Please design the landing leg for a 28.7 kg drone that comes down level on four of them at 1.5 m/s. Each must absorb 8 J without taking a set, and the force on a foot shouldn't pass about 300 N.

The leg bolts under a cross beam in the hull. From the beam's middle, two M5 threads lie 36 and 66 mm out, and the beam ends at 82 mm; it is 57 mm wide. The ground is 196 mm below the beam's underside. Depending on the position, the leg passes the hull's skin between 94 and 134 mm out, through a slot 62 mm wide. For stability the foot should stand at least 300 mm out. Grass, mud and rain are normal. The yearly number is 240, and all four positions take the same part.

Absorbing 8 J at 300 N takes 54 mm of travel, so the leg is itself a leaf spring. Aluminium 7075-T6, 4.76 mm thick, is laser-cut flat, rolled to one bow of 210 mm radius and 55°, drilled and anodised. A single bow needs no welded joint or separate spring.

The strip is 56 mm wide where it leaves the beam. The foot stands 342 mm out, 260 mm from the beam's edge, so the stress there is 300 x 260/(56 x 4.76²/6) = 369 MPa. The alloy yields near 500 MPa.

Bending falls toward the foot, and the leg tapers to 32 mm there, which saves mass and adds travel. It also falls inside the beam's edge, so the root narrows to 24 mm. Two 5.5 mm holes take the bolts. The foot's corners are rounded to 6 mm.

CAD program (build123d, mm):

```python
"""Leg."""

import math
from build123d import *

CLEAR = {2: 2.2, 2.2: 2.6, 2.9: 3.3, 3: 3.4, 4: 4.5, 5: 5.5}  # clearance holes
SIDES = (1, -1)  # left, right
LEG_T, LEG_W, FOOT_W, FOOT_R = 4.76, 56, 32, 6
LEG_ROOT_X, LEG_BEND_X, LEG_R, LEG_ANGLE, LEG_STRAIGHT = 22, 98, 210, 55, 126
LEG_BOLTS_X = (36, 66)


def sin(degrees):
    return math.sin(math.radians(degrees))


def cos(degrees):
    return math.cos(math.radians(degrees))


def point(place, *xyz):
    """A point of that frame, in the frame that holds it."""
    return (place * Pos(*xyz)).position if xyz else place.position


def way(place, *xyz):
    """A direction of that frame, in the frame that holds it."""
    return (point(place, *xyz) - place.position).normalized()


LEG_KNEE = (LEG_BEND_X + LEG_R * sin(LEG_ANGLE), -LEG_T / 2 - LEG_R * (1 - cos(LEG_ANGLE)))
LEG_SHIN = Pos(LEG_KNEE[0], 0, LEG_KNEE[1]) * Rot(0, LEG_ANGLE, 0)  # x down the straight part
LEG_TAPER, LEG_ROOT_W, LEG_FULL_X = 250, 24, 70

middle = -LEG_T / 2
with BuildPart() as leg:
    with BuildLine(Plane.XZ) as path:
        Line((LEG_ROOT_X, middle), (LEG_BEND_X, middle))
        RadiusArc((LEG_BEND_X, middle), LEG_KNEE, LEG_R)
        PolarLine(LEG_KNEE, LEG_STRAIGHT, -LEG_ANGLE)
    with BuildSketch(Plane.YZ.offset(LEG_ROOT_X)):
        with Locations((0, middle)):
            Rectangle(LEG_W, LEG_T)
    sweep(path=path.line)
    for side in SIDES:  # it tapers to the foot
        with BuildSketch(Plane(LEG_SHIN)):
            Polygon((LEG_STRAIGHT - LEG_TAPER, side * LEG_W / 2), (LEG_STRAIGHT, side * FOOT_W / 2), (LEG_STRAIGHT + 1, side * LEG_W), align=None)
        extrude(amount=80, both=True, mode=Mode.SUBTRACT)
        with BuildSketch():  # and to its root
            Polygon((LEG_FULL_X, side * LEG_W / 2), (LEG_ROOT_X, side * LEG_ROOT_W / 2), (LEG_ROOT_X - 1, side * LEG_W), align=None)
        extrude(amount=LEG_T + 1, both=True, mode=Mode.SUBTRACT)
    fillet(edges().filter_by(Axis((0, 0, 0), way(LEG_SHIN, 0, 0, 1))).sort_by(Axis.Z)[:2], FOOT_R)
    with Locations(*[(x, 0) for x in LEG_BOLTS_X]):
        Hole(CLEAR[5] / 2)

result = leg.part
```
